Each side of a clean bench has a fixed window. This part is the rim inside the wall against which the glass is pressed.
- The opening's corners, in mm back from the cabinet's front and up from the sill's top: (36.4, 0), (520, 0), (520, 455), (125.6, 455). Steel tube or sheet bounds all four sides.
- The glass stands 2 mm inside that outline. Foam tape 8 mm wide runs round its edge and needs full support.
- Blocks on the sill carry the glass's weight. The rim only stops it from moving inward.
- There are 11 mm between the rim's place and the wall's inner face.
- The joint to the wall must be airtight, and the view as large as possible.
- Wiped with 70% ethanol.

The tape decides the width. The glass starts 2 mm inside the opening and the tape takes 8 mm more, so a rim 10 mm wide supports all of it and hides no more of the view than that.

I cut the rim as one closed ring from 1.2 mm DC01. Four separate strips would need four corner welds, each ground flat so that it does not lift the tape. The laser follows the sloping front edge as easily as a square one, and the sheet left over from the middle is large enough for small parts.

The outline equals the opening, so the ring can be welded to its surroundings on all four sides, powder-coated with them and then caulked. The caulk comes last, because the coating oven would spoil it and the airtight joint with it. With only 10 mm standing free of the weld, thin sheet is stiff enough to hold the glass back, and it needs no bends.

The model, in build123d:

```python
"""Pane frame."""

from math import atan, cos, degrees, radians, tan
from build123d import *

TUBE = 30
T = 1.2
STAND_H = 555
Z_STAND = 110
CABINET_H = 860
HEAD_H = 375
SETBACK = 95
Z_BASE = Z_STAND + STAND_H
Z_SILL, Z_TOP = Z_BASE + TUBE, Z_BASE + CABINET_H
Z_HEAD = Z_TOP - HEAD_H
LEAN = degrees(atan(SETBACK / (Z_HEAD - Z_BASE)))
COS = cos(radians(LEAN))
TAN = tan(radians(LEAN))
Y_JAMB = 520
PANE_FRAME = 10


def side_window(inset):
    """The opening between sill, front post, head and jamb, in (y, z) from the sill."""
    front, height = (TUBE + inset) / COS + TUBE * TAN, Z_HEAD - Z_SILL - inset
    return [(front + inset * TAN, inset), (Y_JAMB - inset, inset), (Y_JAMB - inset, height), (front + height * TAN, height)]


inset = 0
thickness = T

with BuildPart() as piece:
    with BuildSketch():
        Polygon(*side_window(inset), align=None)
        Polygon(*side_window(PANE_FRAME), align=None, mode=Mode.SUBTRACT)
    extrude(amount=thickness)

result = piece.part
```
